A finger on the back of a toy quadcopter must work a small switch well below the skin. This part joins the two. Datum: top centre of the switch's stem at rest, z up, y toward the tail.

- Stem: 2.3 mm round, 4.5 mm of it free below the datum. It travels 0.3 mm at 1.8 N, with its own spring and end stops.
- Opening in the cover: about 6 mm bore on the same axis, lower edge at z 6.8. The cover's outer surface crosses the axis at z 10.1 and falls 13.5° toward the tail.
- A flat key on the cover stands at y −3.5, 4 mm wide, from z 4.8 up.
- The part goes onto the stem before the cover is fitted. It must then stay in even if it works loose from the stem, and its power symbol must stay upright.
- 200,000 a year.

The switch already has a spring and stops, so the button only has to carry a push over 10 mm and stay captive.

It is injection moulded in ABS, stiff enough for small prongs to keep their grip. The face is 5.3 mm across, which leaves 0.3 mm all round in the opening, and is cut at 13.5° to lie flush with the cover. The symbol is sunk 0.25 mm parallel to the axis, along which the mould opens; sunk square to the slope, its arc would have a 0.06 mm undercut. An 8.4 mm flange below can't pass the 6 mm bore. Its top sits 0.4 mm under the collar, so the stem's own stop sets the rest position and the flange never drags.

A flat on the flange, 3.2 mm from the axis, faces the key with 0.3 mm of play. On the stem it lets the symbol turn 8° at most each way. With worn or broken prongs the button can also move 0.3 mm aside in the opening. The flange reaches 0.7 mm past the key's face, so 0.4 mm of it still catches the key, and the symbol turns about 15°. A 7.6 mm flange would reach only 0.3 mm past the key, no more than this play, and could slip by.

Inside, a cross of ribs carries the push without a thick core. The ribs are 0.5 mm thick at their tips, and their draft makes them 0.74 mm under a face of 1.2 mm, about 60% of it. Ribs of 0.9 mm would grow to 1.14 mm there and sink the face along the cross. The thin ribs narrow the prongs too, which would cost them 44% of their grip in a cross 4.2 mm across. It is 4.6 mm across, so the prongs are 1.2 mm deep instead of 1.0 mm, and grip within about 4% as hard as 0.9 mm ones in the smaller cross (0.5 / 0.9 × 1.2³ = 0.96). The cross ends in four prongs, 2.5 mm long, that grip the stem 0.09 mm tight. Their flared ends find the stem by themselves.

The part in CadQuery (millimetres):

```python
"""Power button."""

from math import cos, radians, sin, sqrt, tan
import cadquery as cq

BUTTON_WALL = 0.9
RIB_DRAFT = 0.6
GAP = 0.1
PRESS = 0.09
BUTTON_Z = 42.9
BUTTON_TILT = -13.5
BUTTON_D = 5.4
COLLAR_Z, FLANGE_GAP, FLANGE_D, FLANGE_FLAT, PLUNGER_W, PLUNGER_T, PRONG_L = 39.6, 0.4, 8.4, 3.2, 4.6, 0.5, 2.5
BOARD_Z = 25
BOARD_T = 0.8
BOARD_TOP_Z = BOARD_Z + BOARD_T
SWITCH_STEM_D = 2.3
SWITCH_TOP = 7


def slope(angle):
    return tan(radians(angle))


def rib(width, thickness, root, tip, draft=RIB_DRAFT):
    """A drafted block down from its root, with the given sizes at its tip."""
    height = root - tip
    grow = height * slope(draft)
    return (
        cq.Workplane(cq.Plane(origin=(0, 0, root), xDir=(1, 0, 0), normal=(0, 0, -1)))
        .rect(width + 2 * grow, thickness + 2 * grow)
        .extrude(height, taper=draft)
    )


def post(d, root, tip, draft=RIB_DRAFT):
    """A drafted pin along z, d across at its tip."""
    height = tip - root
    cone = cq.Solid.makeCone(d / 2 + height * slope(draft), d / 2, height, cq.Vector(0, 0, root), cq.Vector(0, 0, 1))
    return cq.Workplane(obj=cone)


def button_face():
    """The plane of the button's face; the button's own origin is the top of the switch's stem."""
    return cq.Plane(
        origin=(0, 0, BUTTON_Z - BOARD_TOP_Z - SWITCH_TOP),
        xDir=(1, 0, 0),
        normal=(0, -sin(radians(BUTTON_TILT)), cos(radians(BUTTON_TILT))),
    )


def make_power_button():
    flange = COLLAR_Z - FLANGE_GAP - BOARD_TOP_Z - SWITCH_TOP
    face = button_face()
    room = post(BUTTON_D - 2 * BUTTON_WALL - GAP, flange - 2, flange + 5).cut(
        cq.Workplane(face).workplane(offset=-1.2).rect(20, 20).extrude(10)
    )
    button = post(BUTTON_D - GAP, flange, flange + 5).cut(cq.Workplane(face).rect(20, 20).extrude(10))
    flat = sqrt((FLANGE_D / 2) ** 2 - FLANGE_FLAT**2)
    button = button.union(
        cq.Workplane("XY")
        .workplane(offset=flange - BUTTON_WALL)
        .moveTo(flat, -FLANGE_FLAT)
        .threePointArc((0, FLANGE_D / 2), (-flat, -FLANGE_FLAT))
        .close()
        .extrude(BUTTON_WALL)
    ).cut(room)

    # Cross-shaped plunger, thin enough not to sink the face; it ends in four prongs that are pushed onto the switch's stem
    blade = rib(PLUNGER_W, PLUNGER_T, face.origin.z - 0.8, -PRONG_L)
    button = button.union(blade).union(blade.rotate((0, 0, 0), (0, 0, 1), 90))
    grip = (SWITCH_STEM_D - PRESS) / 2
    button = button.cut(
        cq.Workplane("XZ")
        .polyline([(0, 0), (grip, 0), (grip, 0.6 - PRONG_L), (grip + 0.35, -PRONG_L), (0, -PRONG_L)])
        .close()
        .revolve(360, (0, 0, 0), (0, 1, 0))
    )

    # The power symbol's stroke and arc, sunk along the mould's opening
    stroke = cq.Workplane(face).center(0, -BUTTON_D / 3).rect(0.5, BUTTON_D / 1.8).val()
    inner, outer = 0.8 - 0.2, 0.8 + 0.2
    c, s = cos(radians(20)), sin(radians(20))
    arc = (
        cq.Workplane(face)
        .moveTo(outer * c, -outer * s)
        .threePointArc((0, outer), (-outer * c, -outer * s))
        .lineTo(-inner * c, -inner * s)
        .threePointArc((0, inner), (inner * c, -inner * s))
        .close()
        .val()
    )
    for outline in (stroke, arc):
        button = button.cut(cq.Workplane(obj=cq.Solid.extrudeLinear(outline, [], cq.Vector(0, 0, -0.25))))
    return button


result = make_power_button()
```
